- One of two cranks, one on each end of a shaft, that lift a tray by links. The same piece serves both ends.
- Datum: shaft axis; angles anticlockwise from the link pin, tray down.
- Shaft end: 12 mm with two flats 8.93 mm apart, parallel to the throw and 5.6 mm long; M5 end screw with a 15 mm washer.
- Link pin: 41 mm from the axis, 8.04 mm press seat, 12 mm collar.
- Stop: a 16 mm buffer, 27 mm from the axis, at 146°. The crank rests on it here, turns 171° clockwise, and must then meet it from the other side.
- Inductive sensor: 19 mm from the axis, at 120°, range 1.5 mm. It must see steel only with the tray down.
- A fixed deck lies 50.5 mm above the axis.
- Torque: 12 N m peak, at worst all on one crank.
- 6,000 a year.

All functions lie in one plane, so the crank is a flat plate: S355, laser cut, then reamed for the pin and broached for the flats.

It is 6 mm thick, 0.4 mm more than the shaft's flats are long, so the end screw clamps the crank and not the shaft. The flats carry about 6 × 12,000 / (5 × 7.9²) = 230 MPa at their edges if one crank takes everything, below the steel's 355 MPa.

The hub has a radius of 12 mm. The pin's eye has 8.5 mm, which reaches 49.5 mm from the axis and passes the deck by 1 mm.

A short second lobe, 5 mm in radius, stands at 120° on 19 mm. It does two jobs: it covers the sensor with the tray down, and its flank meets the buffer there. At the other end of the swing the long arm's flank meets the same buffer, so one stop serves both ends.

The model, in CadQuery:

```python
"""Crank. Its short lobe is the home sensor's flag.

The link pin lies on +x. Only CRANK_ANGLE, STOP_ANGLE and FLAG_ANGLE count from the horizontal, where the link pin stands at 245 degrees with the tray down.
"""

from math import acos, atan2, cos, degrees, hypot, radians, sin
import cadquery as cq

THROW = 41
CRANK_ANGLE = 245
CRANK_SWING = 171
STOP_RADIUS = 27
BUFFER_D = 16
SHAFT_D = 12
SHAFT_FLATS = 9
CRANK_T = 6
CRANK_FLAG = 19
CRANK_HUB_R, CRANK_EYE_R, CRANK_FLAG_R = 12, 8.5, 5
PIN_D = 8


def polar(length, angle):
    return length * cos(radians(angle)), length * sin(radians(angle))


def step(start, length, angle):
    return tuple(a + b for a, b in zip(start, polar(length, angle)))


def beside_stop(length, radius):
    """The angle between the stop and a lobe of the crank that lies against its buffer."""
    return degrees(acos((CRANK_HUB_R - radius) / length) - acos((CRANK_HUB_R + BUFFER_D / 2) / STOP_RADIUS))


STOP_ANGLE = CRANK_ANGLE - CRANK_SWING - beside_stop(THROW, CRANK_EYE_R)  # tray up, the long arm meets the stop from above
FLAG_ANGLE = STOP_ANGLE - beside_stop(CRANK_FLAG, CRANK_FLAG_R)  # tray down, its flag meets it from below


def eyes(*circles):
    """The outline round circles (x, y, radius), which are listed anticlockwise."""
    corners = []
    for (x0, y0, r0), (x1, y1, r1) in zip(circles, circles[1:] + circles[:1]):
        out = degrees(atan2(y1 - y0, x1 - x0) - acos((r0 - r1) / hypot(x1 - x0, y1 - y0)))
        corners += [step((x0, y0), r0, out), step((x1, y1), r1, out)]
    outline = cq.Workplane("XY").moveTo(*corners[0])
    for k in range(len(circles)):
        outline = outline.lineTo(*corners[2 * k + 1]).tangentArcPoint(corners[(2 * k + 2) % len(corners)], relative=False)
    return outline.close()


def crank_hole():
    flats = cq.Workplane("XY").rect(2 * SHAFT_D, SHAFT_FLATS).extrude(CRANK_T)
    return cq.Workplane("XY").circle(SHAFT_D / 2).extrude(CRANK_T).intersect(flats)


hub = (0, 0, CRANK_HUB_R)
arm = eyes(hub, (THROW, 0, CRANK_EYE_R)).extrude(CRANK_T)
flag = eyes(hub, (*polar(CRANK_FLAG, FLAG_ANGLE - CRANK_ANGLE), CRANK_FLAG_R)).extrude(CRANK_T)

crank = (
    arm.union(flag)
    .edges("|Z")
    .edges(cq.selectors.NearestToPointSelector((*polar(CRANK_HUB_R, 70), CRANK_T / 2)))
    .fillet(4)
    .cut(crank_hole())
    .faces(">Z")
    .workplane(origin=(THROW, 0, 0))
    .hole(PIN_D)
)

result = crank
```
